One of two uprights that hold a driven wheel's axle under a field robot's leg. Sizes count from the axle's axis and the wheel's middle plane.

- It hangs from a flat steel plate whose underside is 285 mm above the axle.
- A boss of 24.9 mm diameter passes through it at the axle.
- Towards the wheel, a chain cover's face lies 69 mm from the middle plane. Outside, a wheel guard's bracket starts at 92 mm.
- A 6 mm spring pin, 22 mm above the axle, keeps that bracket from turning.
- A switch is held by two M4 screws, 70 mm above the axle, 16 mm apart fore and aft, their middle 4 mm ahead of it.
- Worst load at the axle: 3.4 kN rearward with 4.2 kN upward, when reversing at peak torque.
- Mud and stones. Four a year.

Between 69 and 92 mm there is room for a leg 20 mm thick, 1 mm clear of the chain cover. Strength has to come from its depth fore and aft, so I take rectangular tube, 50 x 20 x 3 mm.

At the plate the moment is 3.4 kN x 0.285 m = 970 N m. The tube's section modulus is about 4,000 mm³, which gives some 240 MPa, and the upward load adds 11. That rules out mild steel and suits S355.

The tube is sawn square, 315 mm long, and runs 30 mm below the axle, which leaves 17.5 mm of metal under the 25 mm boss hole. The boss and pin holes go through both walls on the centre line. The two M4 holes are tapped through both 3 mm walls, so that each screw has 6 mm of thread. Everything passes straight through, so the same piece serves either side of the wheel.

The part in build123d (millimetres):

```python
"""Drive fork leg. x runs up from the axle's axis and y points ahead; z = 0 is the tube's own middle, 80 mm from the wheel's middle plane."""

from build123d import *

COLUMN_FOOT = 490
FOOT_PLATE_T = 10
TYRE_R = 195
FORK_TAIL = 30
FORKS = {"caster": (50, 25, 3), "drive": (50, 20, 3)}
BOSS_D = 25
GUARD_PIN_D = 6
GUARD_PIN_Z = 22
SWITCH_Z = 265
SWITCH_HOLES = 16
SWITCH_Y = {"drive": 4, "caster": 26}
X = Vector(1, 0, 0)
Z = Vector(0, 0, 1)
FROM_BASE = (Align.CENTER, Align.CENTER, Align.MIN)


def at(origin, z=Z, x=None):
    """A place with its z axis, and if it matters its x axis, along the given directions."""
    z = Vector(z)
    return Location(Plane(Vector(origin), x_dir=x or (X if abs(z.X) < 1e-9 else z.cross(Z)), z_dir=z))


def boss(points, d, length, way=Z, mode=Mode.ADD):
    with Locations(*[at(p, way) for p in points]):
        Cylinder(d / 2, length, align=FROM_BASE, mode=mode)


def holes(points, d, depth, way=Z):
    boss(points, d, depth, way, Mode.SUBTRACT)


def tube(section, x0, x1):
    """Rectangular tube along x, its width along y."""
    w, h, wall = section
    with BuildSketch(Plane.YZ.offset(x0)) as sketch:
        RectangleRounded(w, h, 1.5 * wall)
        RectangleRounded(w - 2 * wall, h - 2 * wall, 0.5 * wall, mode=Mode.SUBTRACT)
    extrude(sketch.sketch, amount=x1 - x0)


DRIVE_FORK_L = COLUMN_FOOT - FOOT_PLATE_T - TYRE_R


def fork_holes(kind, rake):
    """For the boss, the guard's pin, and the bump switch's screws, which are tapped through both walls. The leg runs along x from the axle."""
    wide = FORKS[kind][1]
    low = -wide / 2
    holes([(0, 0, low)], BOSS_D, wide)
    holes([Vector(GUARD_PIN_Z, 0, low).rotate(Axis.Z, -rake)], GUARD_PIN_D, wide)
    holes([Vector(SWITCH_Z - TYRE_R, SWITCH_Y[kind] + s * SWITCH_HOLES / 2, low).rotate(Axis.Z, -rake) for s in (-1, 1)], 4, wide)


with BuildPart() as leg:
    tube(FORKS["drive"], -FORK_TAIL, DRIVE_FORK_L)
    fork_holes("drive", 0)

result = leg.part
```
